This part carries a small servo's works. Heights are from the underside, x from mid-length, on the centre plane. The 35.5 x 15 mm outline runs from the cover at 1.8 to the top case at 17.3. At x = 10.55: a 12 x 13 mm motor, front at 15.9, with a 4 mm nose, two 1.2 mm holes in its front, 8 mm apart across the case, and a 3.48 mm pinion up to 18.7; above it a fixed 1.2 mm pin, inside a gear hollowed to 5.8 mm up to 21.5. At x = 3.2: a fixed 1.5 mm pin and a 12.34 mm wheel, 17.5 to 18.3, which meshes with the motor pinion. At x = -6.2: a 9 mm square potentiometer, 3.6 mm thick, front at 15.9, with a 3.2 mm pilot and held by a 1.7 mm washer-head screw beside it; its 2.2 mm shaft passes up through a 4 mm bearing at 18.75 to 20.75, loaded with 50 N. An 18.4 x 12.7 mm circuit board, centred at x = -5.1, has its top at 8.0. Four 1.4 mm screws pass on 32.2 x 11.8 mm. A 5.2 x 2.8 mm lead grommet enters at the cover seam, through the end wall at x = -17.75. 100,000 a year.

The pins, bearing and motor must keep their centres, so one moulding holds them all. PBT with 30% glass is stiff, and injection moulding suits the volume. Walls are 0.95 mm and the deck 1.4 mm.

The motor pinion and the 1.2 mm pin share an axis. A hood 5.55 mm across covers the pinion and seats the pin in its roof. It is open towards x = 3.2, where the wheel reaches in.

The bearing sits on a hollow boss of 3.98 mm, so it slides on while the potentiometer shaft passes through. With 50 N acting 2.45 mm above the deck, the boss sees about 13 MPa at its root. A flat on the boss gives the wheel room to move sideways and slide under the hood.

The pin seats are 0.015 mm under the pins, for a press fit. The grommet notch opens at the seam, so it needs no side core. The upper lip is interrupted beside the wheel, which is wider than the space inside it.

CAD program (CadQuery, mm):

```python
"""Middle case."""

import math
import cadquery as cq

LENGTH = 35.5
WIDTH = 15.0
CORNER_R = 1.2
DRAFT = 0.5
COVER_SEAM, DECK = 1.8, 17.3
SEAM_CHAMFER = 0.15
SCREW_PITCH = (32.2, 11.8)  # leaves at least 0.7 of wall outside each tunnel
WALL = 0.95
TOP_WALL = 0.9
RIB = 0.9
DECK_T = 1.4
UNDER_DECK = DECK - DECK_T
LIP_T, LIP_H, LIP_PLAY, LEAD_IN = 0.8, 0.9, 0.03, 0.3
TUNNEL_D = 1.5
SCREW_BOSS_R = 1.6
STEEL_R, ROOT_R = 0.4, 0.25  # radii on a core's upright corners and round its end
MOTOR_PINION, FIRST_WHEEL = (0.3, 9), (0.3, 40)  # module, teeth
THIRD_PINION, OUTPUT_WHEEL = (0.4, 16), (0.4, 31)
BREAK = 0.1
OUTPUT_X = -6.2
MIDDLE_X = OUTPUT_X + OUTPUT_WHEEL[0] * (OUTPUT_WHEEL[1] + THIRD_PINION[1]) / 2
MOTOR_X = MIDDLE_X + FIRST_WHEEL[0] * (FIRST_WHEEL[1] + MOTOR_PINION[1]) / 2
MIDDLE_PIN_D = 1.5
MIDDLE_PIN_Z = 15.7
SECOND_PIN_D = 1.2
SECOND_PIN_Z = 19.8
PIN_PRESS = 0.015
THRUST_D, THRUST_H = 3.0, 0.1  # a pad of the deck, under the wheel on the middle pin
HOOD_D, HOOD_BORE, HOOD_ROOF, HOOD_TOP, HOOD_MOUTH = 5.55, 3.95, 19.0, 21.4, 0.9
LOWER_BEARING, LOWER_Z = (4.0, 7.0, 2.0), 18.75  # MR74
SPIGOT_D = LOWER_BEARING[0] - 0.02
RELIEF = 0.2
MOTOR_D = 12.0
MOTOR_NOSE_D = 4.0
PEG_D = 1.2
PEG_PITCH = 8.0
NOSE_SEAT = MOTOR_NOSE_D + 0.02
POT_W, POT_H, POT_PILOT_D, POT_PILOT_H = 9.0, 3.6, 3.2, 0.6
POT_SHAFT_D = 2.2
POT_SCREW_AT = (-0.1, 2.6)
POT_SCREW_D = 1.7
POT_SCREW_PILOT = 1.4
POT_CLAMP = 0.2  # the screw's boss ends so far short of the potentiometer's back
BOARD_L = 18.4
BOARD_T = 0.8
BOARD_X = -5.1
BOARD_Z = 7.2
LEDGE_XS = (OUTPUT_X - 5.0, OUTPUT_X + 5.0)
NOTCH_W = 5.2
NOTCH_H = 2.8


def level(z, x=0):
    return cq.Workplane("XY", origin=(x, 0, z))


def drafted(plan, start, end, angle=DRAFT):
    """A plan extruded from height start, where it has its size, to end, where draft has narrowed it."""
    face = plan.translate(cq.Vector(0, 0, start))
    return cq.Workplane(obj=cq.Solid.extrudeLinear(face, cq.Vector(0, 0, end - start), angle))


def bore(steps, x):
    """A stepped round body from (diameter, z) corners, on the case's centre plane at x."""
    corners = [(0, steps[0][1]), *[(d / 2, z) for d, z in steps], (0, steps[-1][1])]
    return cq.Workplane("XZ", origin=(x, 0, 0)).polyline(corners).close().revolve(360, (0, 0), (0, 1))


def blind(d, z, depth, x, lead=LEAD_IN):
    """A blind seat with a lead-in, from z upward (downward if depth is negative)."""
    return bore([(d + 2 * lead, z), (d, z + math.copysign(lead, depth)), (d, z + depth)], x)


def room(wall, inset=0, radius=STEEL_R):
    """Plan of the inside of the case, between its walls and four screw bosses."""
    a, b = LENGTH / 2 - wall - inset, WIDTH / 2 - wall - inset
    cx, cy = SCREW_PITCH[0] / 2, SCREW_PITCH[1] / 2
    r = SCREW_BOSS_R + inset
    x = cx - math.sqrt(r**2 - (b - cy) ** 2)
    y = cy - math.sqrt(r**2 - (a - cx) ** 2)
    mx, my = cx - r * math.sqrt(0.5), cy - r * math.sqrt(0.5)
    outline = (
        cq.Workplane("XY")
        .moveTo(a, -y)
        .lineTo(a, y)
        .threePointArc((mx, my), (x, b))
        .lineTo(-x, b)
        .threePointArc((-mx, my), (-a, y))
        .lineTo(-a, -y)
        .threePointArc((-mx, -my), (-x, -b))
        .lineTo(x, -b)
        .threePointArc((mx, -my), (a, -y))
        .close()
    )
    face = cq.Face.makeFromWires(outline.val())
    return face.fillet2D(radius, face.Vertices())


def lip(wall, gap_x, gap_l, gap_w, angle):
    """A locating lip on the deck that follows the inside of a wall, but for one gap."""
    top = DECK + LIP_H
    lean = LIP_H * math.tan(math.radians(angle))
    inside = room(wall, LIP_PLAY + LIP_T - lean, STEEL_R + lean)
    gap = level(top, gap_x).rect(gap_l + 2 * lean, gap_w).extrude(-LIP_H, taper=angle)
    return drafted(room(wall, LIP_PLAY), DECK, top, angle).cut(drafted(inside, top, DECK, angle)).cut(gap)


board_top, stop_x = BOARD_Z + BOARD_T, BOARD_X + BOARD_L / 2 + 0.15
boss_top, pot_room, pot_pilot = LOWER_Z + LOWER_BEARING[2], POT_W + 0.2, POT_PILOT_D + 0.03

case = (
    level(COVER_SEAM)
    .placeSketch(cq.Sketch().rect(LENGTH, WIDTH).vertices().fillet(CORNER_R))
    .extrude(DECK - COVER_SEAM, taper=DRAFT)
    .faces("<Z or >Z")
    .edges()
    .chamfer(SEAM_CHAMFER)
)
case = case.cut(drafted(room(WALL), COVER_SEAM, UNDER_DECK).faces(">Z").edges().fillet(ROOT_R))

# Cradle for the motor, boss under the middle pin, ledges and end stops for the board
cradle_r = MOTOR_D / 2 + RIB + 0.2
cradle_h = UNDER_DECK - board_top - 1.5
cradle_x0, cradle_x1 = MOTOR_X - 3.5, (LENGTH - 1.6) / 2
cradle_round = (
    level(UNDER_DECK, MOTOR_X)
    .moveTo(0, cradle_r)
    .threePointArc((-cradle_r, 0), (0, -cradle_r))
    .close()
    .extrude(-cradle_h, taper=DRAFT)
)
cradle_block = (
    level(UNDER_DECK, (cradle_x0 + cradle_x1) / 2)
    .rect(cradle_x1 - cradle_x0, WIDTH - 1.4)
    .extrude(-cradle_h, taper=DRAFT)
)
case = case.union(cradle_block).union(cradle_round)
case = case.union(
    bore([(MIDDLE_PIN_D + 2 * RIB, UNDER_DECK), (MIDDLE_PIN_D + 2 * RIB - BREAK, MIDDLE_PIN_Z - RIB)], MIDDLE_X)
)
ledges = (
    level(UNDER_DECK)
    .pushPoints([(x, side * (WIDTH - 2.9) / 2) for x in LEDGE_XS for side in (-1, 1)])
    .rect(RIB + 0.1, 1.7)
    .extrude(board_top - UNDER_DECK, taper=DRAFT)
)
end_stops = (
    level(UNDER_DECK)
    .pushPoints([(stop_x + RIB / 2, side * (WIDTH - 2.7) / 2) for side in (-1, 1)])
    .rect(RIB + 0.15, 1.5)
    .extrude(BOARD_Z - 0.5 - UNDER_DECK, taper=DRAFT)
)
case = case.union(ledges).union(end_stops)
case = case.cut(
    bore(
        [
            (MOTOR_D + 0.2 + LEAD_IN, board_top + 1.5),
            (MOTOR_D + 0.2, board_top + 1.5 + LEAD_IN),
            (MOTOR_D + 0.08, UNDER_DECK - LEAD_IN),
            (MOTOR_D + 0.08 - 2 * LEAD_IN, UNDER_DECK),
        ],
        MOTOR_X,
    )
)

# Pegs that clock the motor; frame that clocks the potentiometer, and a boss for its screw that ends just short of its back
peg = bore([(PEG_D - 0.3, UNDER_DECK - 0.7), (PEG_D - 0.06, UNDER_DECK)], MOTOR_X)
for y in (-PEG_PITCH / 2, PEG_PITCH / 2):
    case = case.union(peg.translate((0, y, 0)))
frame_mouth = pot_room + 2 * 1.2 * math.tan(math.radians(2))
frame = (
    level(UNDER_DECK, OUTPUT_X)
    .rect(pot_room + 2 * RIB, pot_room + 2 * RIB)
    .extrude(-1.2, taper=2)
    .cut(level(UNDER_DECK - 1.2, OUTPUT_X).rect(frame_mouth, frame_mouth).extrude(1.2, taper=2))
)
case = case.union(frame)
screw_x, screw_y = POT_SCREW_AT
screw_boss_r = POT_SCREW_D + 0.05
flat_x = OUTPUT_X + pot_room / 2
flat_y = math.sqrt(screw_boss_r**2 - (screw_x - flat_x) ** 2)
screw_boss = (
    level(UNDER_DECK)
    .moveTo(flat_x, screw_y - flat_y)
    .threePointArc((screw_x + screw_boss_r, screw_y), (flat_x, screw_y + flat_y))
    .close()
    .extrude(POT_CLAMP - POT_H, taper=DRAFT)
)
case = case.union(screw_boss)

# Deck: locating lip, thrust pad, boss for the lower bearing, hood over the motor pinion
case = case.union(lip(TOP_WALL, MIDDLE_X - 0.5, 9.5, WIDTH, 3))
case = case.union(bore([(THRUST_D + BREAK, DECK), (THRUST_D, DECK + THRUST_H)], MIDDLE_X))
case = case.union(
    bore(
        [
            (SPIGOT_D + 0.9, DECK),
            (SPIGOT_D + 0.8, LOWER_Z),
            (SPIGOT_D, LOWER_Z),
            (SPIGOT_D, boss_top - 0.2),
            (SPIGOT_D - 0.4, boss_top),
        ],
        OUTPUT_X,
    )
)
case = case.cut(
    level(DECK, OUTPUT_X + SPIGOT_D / 2 + 0.05).box(1, SPIGOT_D, LOWER_Z - DECK, centered=(False, True, False))
)
mouth_y = math.sqrt((HOOD_D / 2) ** 2 - HOOD_MOUTH**2)
hood = (
    level(DECK, MOTOR_X)
    .moveTo(-HOOD_MOUTH, -mouth_y)
    .threePointArc((HOOD_D / 2, 0), (-HOOD_MOUTH, mouth_y))
    .close()
    .extrude(HOOD_TOP - 0.2 - DECK, taper=DRAFT)
)
case = case.union(hood)
case = case.union(bore([(HOOD_BORE - 0.15, HOOD_ROOF), (HOOD_BORE - 0.3, HOOD_TOP)], MOTOR_X))
case = case.cut(
    bore(
        [
            (NOSE_SEAT + 2 * LEAD_IN, UNDER_DECK),
            (NOSE_SEAT, UNDER_DECK + LEAD_IN),
            (NOSE_SEAT, DECK - 0.4),
            (HOOD_BORE, DECK),
            (HOOD_BORE - 0.15, HOOD_ROOF),
        ],
        MOTOR_X,
    )
)

# Pin seats, seat for the potentiometer's pilot with the way for its shaft, screw pilot and screw tunnels
case = case.cut(blind(SECOND_PIN_D - PIN_PRESS, HOOD_TOP, SECOND_PIN_Z - HOOD_TOP, MOTOR_X, 0.15))
case = case.cut(
    blind(MIDDLE_PIN_D - PIN_PRESS, DECK + THRUST_H, MIDDLE_PIN_Z - DECK - THRUST_H, MIDDLE_X, 0.15)
)
case = case.cut(
    bore(
        [
            (pot_pilot + 2 * RELIEF, UNDER_DECK),
            (pot_pilot, UNDER_DECK + RELIEF),
            (pot_pilot, UNDER_DECK + POT_PILOT_H),
            (POT_SHAFT_D + 0.28, UNDER_DECK + POT_PILOT_H + LEAD_IN),
            (POT_SHAFT_D + 0.18, boss_top),
        ],
        OUTPUT_X,
    )
)
case = case.cut(
    blind(POT_SCREW_PILOT, UNDER_DECK - POT_H + POT_CLAMP, POT_H + DECK_T, screw_x, 0.15).translate((0, screw_y, 0))
)
case = case.cut(level(0).rarray(*SCREW_PITCH, 2, 2).circle(TUNNEL_D / 2).extrude(DECK))

# Notch for the grommet
notch_low = (NOTCH_W + 0.15) / 2
notch_high = notch_low - NOTCH_H / math.tan(math.radians(87))
notch = (
    cq.Workplane("YZ", origin=(-LENGTH / 2, 0, COVER_SEAM))
    .polyline([(-notch_low, 0), (notch_low, 0), (notch_high, NOTCH_H), (-notch_high, NOTCH_H)])
    .close()
    .extrude(WALL + 0.3)
)
case = case.cut(notch)

result = case
```
